- One side wall of a closed chute through which finished board trays of 0.12 kg fall onto a conveyor, 45 a minute.
- Datum: the centre of the opening in a horizontal guard sheet, at its underside; x rearward, y sideways.
- The wall's inner face stands at y = 105.
- The guard's opening ends at y = 144 and at x = ±146. This part must close the gap and hang from the guard by M5 screws at (±100, 156).
- The chute's front and rear walls, 210 mm wide and of 1.2 mm sheet, are 292 mm apart inside. They run 720 mm down and lean 72 mm rearward over that length. They are joined to this wall along their edges.
- A conveyor rail, at its highest setting, passes 727 mm below the guard.
- Hands may touch it during cleaning. 40 a year.

A falling tray weighs almost nothing, so stiffness in handling decides the sheet: 1.2 mm 304 stainless, the same as the walls it is welded to.

One bend gives both functions. The flange on top reaches from the wall to y = 168. It bridges the open strip in the guard and laps the sheet by 24 mm, with the two screw holes in the middle of that lap. Below it the wall drops 720 mm and stays 7 mm above the conveyor's rail at its highest.

The wall follows the chute's lean as a parallelogram, 302 mm wide. It stands 5 mm past the inner faces of the front and rear walls, which leaves an edge for stitch welds on the outside, where no tray can catch them. The first 10 mm under the flange is square, so the bend stays clear of the sloping edges.

The blank is laser cut, bent once and brushed on its edges.

CAD program (CadQuery, mm):

```python
"""Left chute side.

x runs rearward from the brief's datum, and y up from the guard's underside.
z = 0 is the wall's inner face, at the brief's y = 105, and the flange reaches toward -z.
"""

import cadquery as cq

CLEAR = {4: 4.5, 5: 5.5, 6: 6.6, 8: 9, 10: 11, 12: 13.5, 16: 17.5}
SHEET_RADIUS = 4
EDGE_BREAK = 0.25  # brushed onto the cut edges that a hand meets, on pieces that aren't tumbled
CHUTE, CHUTE_SHEET = (292, 210), 1.2  # wider each way than the tray's diagonal
CHUTE_DROP, CHUTE_SHIFT, CHUTE_NECK = 720, 72, 10  # it leans so little that the tray drifts onto the belt without turning over
CHUTE_FLANGE, CHUTE_SCREWS = 168, [(x, y) for x in (-100, 100) for y in (-156, 156)]

half = CHUTE[0] / 2 + 5
flange_end = CHUTE[1] / 2 - CHUTE_FLANGE
bend = SHEET_RADIUS + CHUTE_SHEET  # outer radius

# The flange, its bend and the neck of the wall
section = (
    cq.Workplane("YZ")
    .moveTo(-CHUTE_NECK, 0)
    .lineTo(-bend, 0)
    .tangentArcPoint((0, -bend), relative=False)
    .lineTo(0, flange_end)
    .lineTo(-CHUTE_SHEET, flange_end)
    .lineTo(-CHUTE_SHEET, -bend)
    .tangentArcPoint((-bend, -CHUTE_SHEET), relative=False)
    .lineTo(-CHUTE_NECK, -CHUTE_SHEET)
    .close()
)
side = section.extrude(half, both=True)

# The leaning wall
wall = (
    cq.Workplane("XY")
    .polyline([
        (-half, -CHUTE_NECK),
        (CHUTE_SHIFT - half, -CHUTE_DROP),
        (CHUTE_SHIFT + half, -CHUTE_DROP),
        (half, -CHUTE_NECK),
    ])
    .close()
    .extrude(-CHUTE_SHEET)
)
side = side.union(wall)

# Break the square cut edges, but not the bend lines or the slight corners at the neck
bend_lines = cq.selectors.BoxSelector((-1, -bend - 1, -bend - 1), (1, 1, 1))
neck_corners = cq.selectors.BoxSelector(
    (-half - 1, -CHUTE_NECK - 1, -CHUTE_SHEET - 1), (half + 1, -CHUTE_NECK + 1, 1)
)
side = side.edges(-(bend_lines + neck_corners)).chamfer(EDGE_BREAK)

# Screw holes in the flange
screws = (
    cq.Workplane("XZ")
    .pushPoints([(x, CHUTE[1] / 2 - y) for x, y in CHUTE_SCREWS if y > 0])
    .circle(CLEAR[5] / 2)
    .extrude(CHUTE_SHEET)
)

result = side.cut(screws)
```
